Behind the LCD of an energy meter, 100,000 a year, light from a row of white LEDs at the left must be spread evenly over a 32 × 29 mm view. From the centre of the display board's front face (x right, y up, z forward), the LCD's back is at z 2.8, a 0.25 mm reflector film, 32.6 mm wide and 31.6 mm high with 3.6 mm cut off each corner at 45°, lies on the board and an equal diffuser film under the LCD; the LCD's pins, with the clips that hold them under its glass, begin at y ±16 and a switch begins at x 18.2. The board is 1.2 mm thick and may be drilled, the LEDs sit on it and shine toward +x, and the part has to stay in place, the right way round, while the LCD is soldered over it.

Light enters at one edge and has to leave through the front, so the guide is a clear acrylic plate, moulded because its rear face carries fine grooves.

It is 2.3 mm thick, which with both films fills the 2.8 mm under the LCD. At 35 × 31.6 mm it covers the view and stays clear of the pins and the switch.

There are 24 V-grooves, 0.15 mm deep, with 45° flanks that turn the light forward. They run across the light's path. Their spacing shrinks from about 1.9 mm near the LEDs to 0.8 mm at the far side, because the light fades on its way.

Sills 1 mm wide beside the reflector bring the edge down to the board, so light does not slip underneath.

Three 1.4 mm pegs enter the board. With three corners pegged and one left free, the guide fits only one way round. The gate is on an edge that takes no light.

The part in CadQuery (millimetres):

```python
"""Light guide. Its z 0 is the plate's rear face, 0.25 mm in front of the board's front face."""

import cadquery as cq

DISPLAY_T = 1.2
VIEW_L = 29
GUIDE_W, GUIDE_L, GUIDE_T, GUIDE_SILL = 35, 31.6, 2.3, 1
PRISMS, PRISM_FROM, PRISM_PITCH, PRISM_CLOSING, PRISM_DEPTH = 24, -15, 1.9, 0.025, 0.15
FILM_T = 0.25
GUIDE_PEG_D = 1.4
GUIDE_PEGS = [(-16.4, 14.6), (-16.4, -14.6), (16.4, 14.6)]

outline = cq.Sketch().rect(GUIDE_W, GUIDE_L).vertices().fillet(0.5).reset()
guide = cq.Workplane("XY").placeSketch(outline).extrude(GUIDE_T, taper=1)

# sills beside the reflector bring the edge down to the board, in front of the LEDs
sills = (
    cq.Workplane("XY")
    .placeSketch(outline)
    .extrude(-FILM_T)
    .cut(cq.Workplane("XY").box(GUIDE_W - 2 * GUIDE_SILL, GUIDE_L, 4 * FILM_T))
)

# grooves turn the light forward; they lie closer as it fades
grooves = (
    cq.Workplane("XZ")
    .pushPoints([(PRISM_FROM + k * (PRISM_PITCH - k * PRISM_CLOSING), 0) for k in range(PRISMS)])
    .polygon(4, 2 * PRISM_DEPTH)
    .extrude(VIEW_L / 2, both=True)
)

pegs = (
    cq.Workplane("XY")
    .pushPoints(GUIDE_PEGS)
    .circle(GUIDE_PEG_D / 2)
    .extrude(-FILM_T - DISPLAY_T, taper=2)
)

result = guide.union(sills).cut(grooves).union(pegs)
```
